- Needed: the top edge of a crate washer's loading end, above a scrap drawer. Operators rest crates and pallets on it.
- Datum: x 0 in the machine's middle, y 0 on the end face, z 0 at table height.
- The side walls' inner faces are at x ±796.5. Their 1.5 mm thick top folds reach inward to x ±762 at z 0 and carry lips 15 mm deep.
- Fixed filler panels stand below from x ±580 outward, with their tops at z −49. Between them is the drawer, whose top is at z −51 and which must slide free.
- Sheet covers lie on the top edge at both sides, so it must be flush with the walls.
- Load: 250 N from the corner of a pallet, at mid-span.
- Wet, with food residue; hands touch it all day.
- Quantity: 40 a year.

A plain strip would bend under a pallet, so the cap is a folded section: a 49 mm face, a 36 mm top and a 15 mm lip turned down behind. It is laser-cut from 1.5 mm stainless 304.

Between the fillers it spans 1,160 mm. A load of 250 N gives 250 × 1,160 / 4 = 72,500 N mm, which is 78 MPa at the lower edge of the face, and about 1.2 mm of sag.

The top is 1,524 mm long and fits between the walls' folds, so all surfaces are flush. The face runs on beneath those folds, 1.5 mm lower, to the side walls. There it turns back 36 mm along their inner faces for welding. These returns stop at z −16, 1 mm under the walls' lips. Small notches relieve the sheet where the top fold ends.

The face is brushed. That alone can leave cut edges sharp, so the lower edges of the face and the lip, which hands touch, are deburred and rounded to about 0.3 mm on both sides before folding.

The model, in CadQuery:

```python
"""End cap. Top band of an end face, about the middle of its upper outer edge."""

import cadquery as cq

SIDES = (1, -1)  # +x end, -x end
T = 1.5  # skin sheet; every fold has an inside radius of one thickness
RELIEF = 2  # notch at the end of a bend
HALF = 800
TUBE_WALL = 2
SKIN = HALF - TUBE_WALL
TABLE_Z = 1000
SILL_X, SILL_LIP = 762, 15
BAND_Z1 = 951


def slab(x0, x1, y0, y1, z0, z1):
    return cq.Workplane(origin=(x0, y0, z0)).box(x1 - x0, y1 - y0, z1 - z0, centered=False)


drop, reach = BAND_Z1 - TABLE_Z, SKIN - SILL_X

# band folded over the top, with a short lip down its inner edge
band = (
    slab(-SILL_X, SILL_X, 0, reach, drop, 0)
    .edges("|X and >Z").fillet(2 * T)
    .cut(slab(-SILL_X, SILL_X, T, reach - T, drop, -T).edges("|X and >Z").fillet(T))
    .cut(slab(-SILL_X, SILL_X, reach / 2, reach, drop, -SILL_LIP))
)

# band folded back at both ends
end = SKIN - T
returns = (
    slab(-end, end, 0, reach, drop, -SILL_LIP - 1)
    .edges("|Z and <Y").fillet(2 * T)
    .cut(slab(-end + T, end - T, T, reach, drop, -SILL_LIP - 1).edges("|Z and <Y").fillet(T))
)

# face beyond the relief notches
x0, x1 = SILL_X + RELIEF, SKIN - 4 * T
tabs = (
    cq.Workplane(origin=(0, 0, drop))
    .pushPoints([(s * (x0 + x1) / 2, T / 2) for s in SIDES])
    .box(x1 - x0, T, -T - drop, centered=(True, True, False))
)

result = band.union(returns).union(tabs)
```
